- The output of a micro servo: driven by the last pinion, it carries the horn and turns the angle sensor's shaft.
- Datum: its underside, height 0; the gear below ends at -0.1 mm.
- Pinion: 7 teeth, module 0.4, pressure angle 22.5°, shift +0.35, 6.0 mm away, from -0.2 to 3.75 mm; ratio 23:7.
- Bearing: a fixed bush, bore 5.01 mm, outside 6.4, from 3.55 to 5.05 mm, where the case ends. Room round the gear: 9.97 mm across, up to 4.25 mm.
- Sensor shaft: 1.2 mm, its tip at 3.15 mm carries this gear. A flat lies 0.35 mm off its axis over the last 1.8 mm. No lash is allowed there.
- Horns: 40 serrations, 4.7 mm over the crests, 0.18 deep; sockets 2.5 mm deep, to stay 1 mm clear of the case. A 2 mm thread-forming screw reaches 3.1 mm in.
- Load: 0.18 N m when forced by hand, 39 N on the teeth, 12 N sideways at the horn.
- 500,000 a year; damp to 70%.

Teeth, journal and serrations must run true to each other, so they are moulded together in one half of the tool. The 39 N on the teeth calls for PA6-GF30.

The wheel has 23 teeth and is 9.72 mm across. Its top is hollowed to 6.7 mm, so that the bush reaches down inside the teeth and supports them closely. The journal is 4.95 mm, with 0.06 mm of play.

The serrated end stops at 8.75 mm. A horn pushed fully home then clears the case by 1.2 mm. At its roots, 4.34 mm across with a 1.7 mm screw hole, 180 N mm gives about 11 MPa in shear. The hole is 4.5 mm deep and ends 1.1 mm above the sensor shaft.

Two small ribs in the shaft's socket bite 0.05 mm into the flat and crush to fit, which takes out the lash. A groove 2.4 mm deep cores out the thick middle, and the gates lie at its bottom, where nothing runs.

CAD program (FreeCAD, mm):

```python
"""Output gear."""

import FreeCAD as App
import Part
from FreeCAD import Vector
from math import acos, cos, pi, radians, sin, sqrt, tan

deck_z = 16.4
lead_in, inside_r = 0.15, 0.25
stage_4 = (0.4, 7, 23, 0.35, 1.18)
pressure_angle, backlash, root_round = 22.5, 0.03, 0.4  # degrees, mm, modules
pinion_addendum, wheel_addendum, wheel_root_gap = 0.9, 1, 0.06  # modules, modules, mm; the round roots clear the corners of the tips
thrust_play = 0.05
end_play = 0.2
push_play = 0.01
shaft_d, shaft_flat, shaft_press, upper_flat_l = 1.2, 0.35, 0.01, 1.8
key_rib_r, key_rib_pitch, key_rib_bite, key_relief = 0.1, 0.55, 0.05, 0.02
shaft_top_z = 25.6
shoulder_h = 1.25
shaft_socket_d = shaft_d - shaft_press
gear_2_z = deck_z + shoulder_h + thrust_play
gear_2_l = 4.65
output_z, output_face, output_core_depth = gear_2_z + gear_2_l + 2 * thrust_play, 3.95, 2.4
output_rim_d, output_hub_d = 5.4, 3.2
journal_d, journal_z, tip_z = 4.95, 28.1, 31.2
bush_z = 26
bush_room_d = 6.7
thrust_z = bush_z - 3 * thrust_play
spline_d = 4.7  # the micro servo's standard spline
spline_depth, spline_teeth = 0.18, 40
horn_pilot_d = 1.7
horn_pilot_depth = 4.5


def polar(r, angle, z=0):
    return Vector(r * cos(angle), r * sin(angle), z)


def teeth(z, module, count, shift, addendum, dedendum, turn, thinner=0):
    """Involute spur teeth with fully rounded roots, at height z; the first tooth points along turn (radians)."""
    alpha = radians(pressure_angle)
    pitch_r = module * count / 2
    base_r, tip_r, root_r = pitch_r * cos(alpha), pitch_r + module * (shift + addendum), pitch_r + module * (shift - dedendum)
    start_r = max(base_r, root_r + root_round * module)

    def half(r):
        roll = acos(base_r / r)
        return (pi / 2 + 2 * shift * tan(alpha) - (backlash / 2 + thinner) / module) / count + tan(alpha) - alpha - tan(roll) + roll

    flank = [(r, half(r)) for r in (start_r + share * (tip_r - start_r) for share in (0, 0.1, 0.35, 0.65, 1))]
    step = 2 * pi / count
    edges = []
    for k in range(count):
        middle = turn + k * step
        rise = [polar(r, middle - h, z) for r, h in flank]
        fall = [polar(r, middle + h, z) for r, h in flank[::-1]]
        rise_curve, fall_curve = Part.BSplineCurve(), Part.BSplineCurve()
        rise_curve.interpolate(rise)
        fall_curve.interpolate(fall)
        edges += [
            rise_curve.toShape(),
            Part.Arc(rise[-1], polar(tip_r, middle, z), fall[0]).toShape(),
            fall_curve.toShape(),
            Part.Arc(fall[-1], polar(root_r, middle + step / 2, z), polar(start_r, middle + step - half(start_r), z)).toShape(),
        ]
    return Part.Face(Part.Wire(edges))


def wheel_teeth(z, stage, smaller=0, thinner=0):
    """A stage's wheel, with a gap toward -X; smaller comes off its radius, thinner off each tooth."""
    module, _, count, shift, _ = stage
    return teeth(z, module, count, -shift - smaller / module, wheel_addendum, pinion_addendum + wheel_root_gap / module, pi + pi / count, thinner)


def serration(z, d, depth, count):
    """A spline or straight knurl, d over its crests."""
    points = [polar(d / 2 - depth * (k % 2), k * pi / count, z) for k in range(2 * count)]
    return Part.Face(Part.makePolygon(points + points[:1]))


def spline(z, play=0):
    return serration(z, spline_d + play, spline_depth, spline_teeth)


def shaft_socket(z, relief=0):
    """The D-shaped hole for either end of the sensor shaft."""
    r = shaft_socket_d / 2
    flat_x = shaft_flat - shaft_press / 2 + relief
    flat_y = sqrt(r**2 - flat_x**2)
    top, bottom = Vector(flat_x, flat_y, z), Vector(flat_x, -flat_y, z)
    return Part.Face(Part.Wire([Part.Arc(top, Vector(-r, 0, z), bottom).toShape(), Part.LineSegment(bottom, top).toShape()]))


def rim_at(part, z, d, x=0):
    """The round edge of that diameter, at that height, about the axis at x."""
    return [e for e in part.Edges if isinstance(e.Curve, Part.Circle) and abs(e.Curve.Radius - d / 2) < 0.02 and (e.Curve.Center - Vector(x, 0, z)).Length < 0.01]


thrust, journal, tip = thrust_z - output_z, journal_z - output_z, tip_z - output_z
gear = wheel_teeth(0, stage_4).extrude(Vector(0, 0, output_face))
gear = gear.cut(Part.makeCylinder(bush_room_d / 2, output_face, Vector(0, 0, thrust)))  # room for the cover's bush
gear = gear.fuse(Part.makeCylinder(journal_d / 2, journal - thrust, Vector(0, 0, thrust))).removeSplitter()
gear = gear.makeChamfer((journal_d - spline_d) / 3, rim_at(gear, journal, journal_d))
gear = gear.fuse(spline(journal).extrude(Vector(0, 0, tip - journal))).removeSplitter()
tip_corner = [
    Vector(spline_d / 2 - 2 * lead_in, 0, tip),
    Vector(spline_d / 2 + lead_in, 0, tip - 3 * lead_in),
    Vector(spline_d / 2 + lead_in, 0, tip),
]
gear = gear.cut(Part.Face(Part.makePolygon(tip_corner + tip_corner[:1])).revolve(Vector(0, 0, 0), Vector(0, 0, 1), 360))
gear = gear.cut(Part.makeCylinder(horn_pilot_d / 2, horn_pilot_depth, Vector(0, 0, tip - horn_pilot_depth)))
gear = gear.makeChamfer(lead_in, rim_at(gear, tip, horn_pilot_d))

# Cored between rim and hub, with the sensor shaft's socket
core = Part.makeCylinder(output_rim_d / 2, output_core_depth).cut(Part.makeCylinder(output_hub_d / 2, output_core_depth))
gear = gear.cut(core)
gear = gear.makeFillet(inside_r, rim_at(gear, output_core_depth, output_rim_d) + rim_at(gear, output_core_depth, output_hub_d))
socket_l = shaft_top_z - output_z
socket = shaft_socket(0, key_relief).extrude(Vector(0, 0, socket_l))
for y in (-key_rib_pitch / 2, key_rib_pitch / 2):
    socket = socket.cut(Part.makeCylinder(key_rib_r, socket_l, Vector(shaft_flat + key_rib_r - key_rib_bite, y, 0)))  # two ribs crush on the flat, so that the sensor has no lash
gear = gear.cut(socket)
gear = gear.cut(Part.makeCylinder((shaft_d + push_play) / 2, shaft_top_z - upper_flat_l + end_play - output_z))
gear = gear.makeChamfer(lead_in, rim_at(gear, 0, shaft_d + push_play))

result = gear
Part.show(result)
```
